- Turns the hollow input sleeve of a robot's forearm-roll reducer, round a fixed cable tube.
- Datum: the sleeve's end face, z = 0, with +z away from the reducer.
- Sleeve: Ø65.96 outside, with six M4 threads on Ø55.
- Driving pinion: module 1, 46 teeth, 20°, centre distance 75 mm, teeth from z = −3 to z = 15.
- Cable tube: Ø32, standing still. A 32 × 42 × 5 lip seal must close the gap between it and this part.
- Room: Ø112, from z = −10 to z = 16.
- Pinion torque: 3.2 N m peak, reversing. This part turns at up to 2,400 rpm.
- Grease inside. Required: 300 a year.

Centre distance and pinion give 2 × 75 − 46 = 104 teeth and a Ø106 tip, 3 mm clear of the wall. Peak tooth force is 3.2 / 0.023 = 139 N over a 16 mm face, about 20 MPa in bending. That is too little to need hardened teeth. I use 42CrMo4 bar, already tempered, turned and finish-hobbed, so no quench distorts the gear.

The wheel spans z = −2 to 14. A Ø66 recess, 2 mm deep, centres it on the sleeve. Six M4 cap screws go through it, their heads sunk 4 mm, flush with the face.

The lip seal sits in the wheel, in a Ø42 seat 6 mm deep, and its lip runs on the tube. The wheel is centred on the recess for hobbing and for grinding this seat, so that teeth and lip run true to the same axis. The remaining bore is Ø34, 1 mm clear of the tube all round.

The model, in CadQuery:

```python
"""J4 wheel, on the sleeve of the forearm-roll reducer. Here z = 0 is the wheel's face toward the reducer, 2 mm below the brief's datum; +z is the same way."""

import math
import cadquery as cq

CLEAR = 4.5  # M4
HEAD = 7  # ISO 4762


def polar(r, angle):
    return r * math.cos(math.radians(angle)), r * math.sin(math.radians(angle))


def involute(module, teeth, backlash, radius):
    """Half the angle of a 20 degree tooth at that radius, in degrees."""
    pressure = math.radians(20)
    rolled = math.acos(min(module * teeth / 2 * math.cos(pressure) / radius, 1))
    return math.degrees((math.pi / 2 - backlash / module) / teeth + math.tan(pressure) - pressure - math.tan(rolled) + rolled)


J4_SLEEVE = 66
J4_SEAL = (32, 42, 5)
module, teeth, backlash = 1, 104, 0.05
width = 16
bore = 17
size = 0.3  # chamfer of the outside corners

tip = module * (teeth / 2 + 1)
root = tip - 2.25 * module
sleeve = J4_SLEEVE / 2
seal = J4_SEAL[1] / 2
seat = width - J4_SEAL[2] - 1

profile = [
    (bore, 2 + size), (bore + size, 2),
    (sleeve, 2),
    (sleeve, size), (sleeve + size, 0),
    (tip - size, 0), (tip, size),
    (tip, width - size), (tip - size, width),
    (seal + size, width), (seal, width - size),
    (seal, seat),
    (bore + size, seat), (bore, seat - size),
]
wheel = cq.Workplane("XZ").polyline(profile).close().revolve(360, (0, 0, 0), (0, 1, 0))

# Clearance holes, counterbored for a cap head
wheel = (
    wheel.copyWorkplane(cq.Workplane("XY", origin=(0, 0, width)))
    .polarArray(55 / 2, 0, 360, 6)
    .cboreHole(CLEAR, math.ceil(HEAD + 0.4), 4)
)

# Tooth gaps
step = 360 / teeth
flank = [(r, involute(module, teeth, backlash, r)) for r in (root, (root + tip) / 2, tip + 0.1)]
one = [polar(r, a) for r, a in flank]
other = [polar(r, step - a) for r, a in flank]
gap = (
    cq.Workplane("XY")
    .moveTo(*one[0])
    .threePointArc(one[1], one[2])
    .lineTo(*polar(tip + 1, step / 2))
    .lineTo(*other[2])
    .threePointArc(other[1], other[0])
    .close()
    .extrude(width)
    .val()
)
gaps = cq.Workplane("XY").polarArray(0, 0, 360, teeth).eachpoint(lambda loc: gap.moved(loc))

result = wheel.cut(gaps)
```
